Core of a two-finger robot gripper. z runs from the arm's tool face toward the fingertips, x is the opening direction, y crosses both.

- Gear motor: 24 mm diameter, 52 long, face at z 99, 12 mm pilot, two M3 screws at x ±9.5. Its fixed spindle (6 mm) reaches 30 mm toward the fingers. The nut on it, 20 × 17.8 × 9 mm, works the fingers and runs between z 109.5 and 128.5. Gripping presses the motor's face forward with 600 N.
- Board: 34 × 70 mm, centred at z 70, face at y −12.5; M2.5 screws at x ±12, z 38.5 and 101.5.
- Covers at y ±18: M3 screws right through at x ±21, z 68 and 103; 3 mm dowels at x ±21.5, z 96.
- Tilting ears, on 2.5 mm washers at x ±25: 6 mm pivot at z 50, two M3 screws on a 26 mm circle, 30° steps. A fixed plate ends at z 24.
- Finger eyes, 7 mm radius, turn at x ±17, z 119.
- On +x (y, z): M8 × 1 socket (−7, 78), M6 cap (−10, 89), 3 mm lamp (7, 94).
- 3,000 yearly.

Motor, board, covers and ears all refer to each other, so one block of 6061-T6 holds every seat. At 3,000 a year it is milled; no casting tool is needed.

The block is 50 × 36 mm and widens to about 64 mm at the finger end. A room 36 mm wide takes the motor and leaves 7 mm side walls for the ears' threads, socket and lamp. A 6 mm bulkhead from z 99 to 105 takes the thrust, so gripping presses the motor onto metal and not on its screws. As two cantilevers, 300 N × 8.5 mm on a 30.5 × 6 mm section is 14 MPa.

Motor and spindle are 82 mm long and the room only 57, so an 8 mm slot in the bulkhead lets the spindle in from the front.

The back is recessed to y −12.5 for the board. Twelve threads per side give the 30° steps. They are 7 mm deep, like the side wall, with an 8.5 mm tap drill, which on each side leaves 2.5 mm between the drill's point at y −6.5, z 38.7 and the board's lower M2.5 thread. At 8 mm deep, the one at y −11.3, z 43.5 would cut a crumb of metal loose between the room's rounded corner and the board's recess. At 10 mm deep, drilled 11.5 mm, the one at z 38.7 would end 0.25 mm from the board's thread, and the drill's point would break into it. The top corners are rounded to 25 mm about the tilt axis and pass the fixed plate by 1 mm. Reliefs of 10.5 mm radius clear the finger eyes.

The model, in build123d:

```python
"""Gripper frame."""

from build123d import *

REAMER_LEAD = 0.6  # a blind reamed hole is so much deeper than its pin
BLIND_THREAD = 7
DOWEL_PRESS = 0.02  # undersize of a dowel reamer
PITCH = {2.5: 0.45, 3: 0.5, 4: 0.7, 6: 1, 8: 1.25}
CLEAR = {2.5: 2.9, 3: 3.4, 4: 4.5, 6: 6.6, 8: 8.5}
TOOL_PIN = (6, 6.5)
SOCKET_THREAD = (8, 1)
BAR = (4, 28)
LATCH_PIN = (3, 30)
TILT_Z = 50
TILT_SCREW_Y = 13
TILT_HOLES = 12
TILT_THREAD = 7  # no deeper than the side wall: 8 cuts crumbs loose at the room's corners, 10 meets the board's lower threads
TILT_PIVOT = (6, 12)
BODY_HALF, BODY_TOP, FRAME_THICK, FRAME_END = 25, 27, 36, 116
BULGE_HALF, BULGE_FROM, BULGE_Z, BODY_END = 33, 101, 122, 148
ROOM_HALF, ROOM_TOP, BULKHEAD = 18, 42, (99, 105)
COVER = 7
COVER_SCREW_Z = (68, 103)
COVER_DOWEL_Z = 96
MOTOR_PILOT, MOTOR_SCREW_X = 6, 9.5
SPINDLE = 6
GRIPPER_BOARD_Y, GRIPPER_BOARD, GRIPPER_BOARD_Z, GRIPPER_BOARD_HOLES = -12.5, (34, 70), 70, (24, 63)
OUTER_PIVOT, INNER_STEP = (17, 119), (-9.5, 16)  # x, z
LINK_WIDTH = 26
LINK_R = 7
LEVER_PIN = 3
PIN = 4
PIVOT_PIN = 45
GRIPPER_SOCKET, SERVICE_PORT, LAMP = (-7, 78), (-10, 89), (7, 94)  # y, z
DOWELS = {"Large drive dowel": (4, 10), "Small drive dowel": (3, 8), "Locating dowel": (TOOL_PIN[0], 10), "Retaining bar": BAR,
          "Seam dowel": (3, 8), "Tube pin": (5, 10), "Cover dowel": (3, 8), "Tilt pivot": TILT_PIVOT, "Latch pin": LATCH_PIN,
          "Pivot pin": (PIN, PIVOT_PIN), "Link pin": (PIN, LINK_WIDTH), "Lever pin": (LEVER_PIN, LINK_WIDTH), "Knuckle pin": (PIN, 16)}
DOWN = (Align.CENTER, Align.CENTER, Align.MAX)
FLIP = Rot(180, 0, 0)
TO_X = Rot(0, 90, 0)
TO_Y = Rot(-90, 0, 0)


def circle_of(r, count, z=0, start=0):
    return [Rot(0, 0, start + 360 * k / count) * Pos(r, 0, z) for k in range(count)]


def tapped(places, d, depth):
    """Blind threads down each place's z, with the tap drill three pitches deeper."""
    with Locations(*places):
        Cylinder(d / 2, depth, align=DOWN, mode=Mode.SUBTRACT)
        Cylinder((d - PITCH[d]) / 2, depth + 3 * PITCH[d], align=DOWN, mode=Mode.SUBTRACT)


def drilled(places, d, depth):
    with Locations(*places):
        Cylinder(d / 2, depth, align=DOWN, mode=Mode.SUBTRACT)


def dowelled(places, dowel):
    """Reamed holes that hold half of a dowel's length."""
    d, length = DOWELS[dowel]
    drilled(places, d - DOWEL_PRESS, length / 2 + REAMER_LEAD)


def tilt_axis(x):
    return Pos(x, 0, TILT_Z) * TO_X


def tilt_screws(x, count=2):
    return [tilt_axis(x) * at for at in circle_of(TILT_SCREW_Y, count, 0, 90)]


SIDES = (Location(), Rot(0, 0, 180))
COVER_SCREWS = [(side * (BODY_HALF + ROOM_HALF - 1) / 2, z) for side in (1, -1) for z in COVER_SCREW_Z]
COVER_DOWELS = [Pos(side * (BODY_HALF + ROOM_HALF) / 2, FRAME_THICK / 2, COVER_DOWEL_Z) * TO_Y for side in (1, -1)]
TOP_R = FRAME_THICK / 2 + COVER
PIVOTS = [(side * x, z) for side in (1, -1) for x, z in (OUTER_PIVOT, (OUTER_PIVOT[0] + INNER_STEP[0], OUTER_PIVOT[1] + INNER_STEP[1]))]


def body_outline():
    """The gripper's body, seen on its cover."""
    with BuildSketch(Plane.XZ) as outline:
        half = [(BODY_HALF, BODY_TOP), (BODY_HALF, BULGE_FROM), (BULGE_HALF + 2, BULGE_Z), (BODY_HALF - 2, BODY_END)]
        Polygon(*half, *[(-x, z) for x, z in reversed(half)], align=None)
        for z, radius in ((BODY_END, 17), (BULGE_Z, 22), (BULGE_FROM, 25), (BODY_TOP, 4)):
            fillet(outline.vertices().filter_by_position(Axis.Y, z - 0.01, z + 0.01), radius)
    return outline.sketch


def round_top():
    """The body's top is turned about the tilt axis, so that it swings past the fixed plate."""
    with BuildSketch(Plane.YZ) as corners, Locations((0, TILT_Z)):
        Rectangle(3 * TOP_R, 2 * TOP_R, align=(Align.CENTER, Align.MAX))
        Circle(TOP_R, mode=Mode.SUBTRACT)
    extrude(corners.sketch, 2 * BODY_HALF, both=True, mode=Mode.SUBTRACT)


def gripper_board_screws(y):
    return [Pos(at.position.X, y, GRIPPER_BOARD_Z + at.position.Y) * TO_Y * FLIP for at in GridLocations(*GRIPPER_BOARD_HOLES, 2, 2).local_locations]


def board_recess():
    with BuildSketch(Plane.XZ.offset(-GRIPPER_BOARD_Y)) as recess:
        with Locations((0, GRIPPER_BOARD_Z - GRIPPER_BOARD[1] / 2 - 0.7)):
            RectangleRounded(2 * ROOM_HALF, FRAME_END - BODY_TOP, 5.5, align=(Align.CENTER, Align.MIN))
    return recess.sketch


def gripper_frame_profile():
    outline = Plane.XZ.to_local_coords(body_outline())
    with BuildSketch(Plane.XZ) as profile:
        add(outline)
        with Locations((0, FRAME_END)):
            Rectangle(4 * BULGE_HALF, BODY_END, align=(Align.CENTER, Align.MIN), mode=Mode.SUBTRACT)
        for top, bottom in ((ROOM_TOP, BULKHEAD[0]), (BULKHEAD[1], BODY_END)):  # rooms of the motor and of the nut
            with Locations((0, top)):
                RectangleRounded(2 * ROOM_HALF, bottom - top, 5.5, align=(Align.CENTER, Align.MIN), mode=Mode.SUBTRACT)
        with Locations(*PIVOTS[::2]):
            Circle(1.5 * LINK_R, mode=Mode.SUBTRACT)
    return profile.sketch


half, profile = FRAME_THICK / 2, gripper_frame_profile()
with BuildPart() as frame:
    extrude(profile, half, both=True)
    round_top()
    extrude(board_recess(), half, mode=Mode.SUBTRACT)
    with Locations((0, 0, BULKHEAD[1])):  # the spindle goes in through this slot
        Box(SPINDLE + 2, half, BULKHEAD[1] - BULKHEAD[0], align=(Align.CENTER, Align.MIN, Align.MAX), mode=Mode.SUBTRACT)
    drilled([Pos(0, 0, BULKHEAD[1])], 2 * MOTOR_PILOT, 8)
    drilled(circle_of(MOTOR_SCREW_X, 2, BULKHEAD[1]), CLEAR[3], 8)
    drilled([Pos(x, half, z) * TO_Y for x, z in COVER_SCREWS], CLEAR[3], FRAME_THICK)
    dowelled([side * at for side in SIDES for at in COVER_DOWELS], "Cover dowel")
    tapped([side * at for side in SIDES for at in tilt_screws(BODY_HALF, TILT_HOLES)], 3, TILT_THREAD)
    drilled([side * tilt_axis(BODY_HALF) for side in SIDES], TILT_PIVOT[0] - DOWEL_PRESS, BODY_HALF - ROOM_HALF + 2)
    tapped(gripper_board_screws(GRIPPER_BOARD_Y), 2.5, BLIND_THREAD)
    for (y, z), d in ((GRIPPER_SOCKET, SOCKET_THREAD[0]), (SERVICE_PORT, 6), (LAMP, 3)):
        drilled([Pos(BODY_HALF, y, z) * TO_X], d, BODY_HALF - ROOM_HALF + 1)

result = frame.part
```
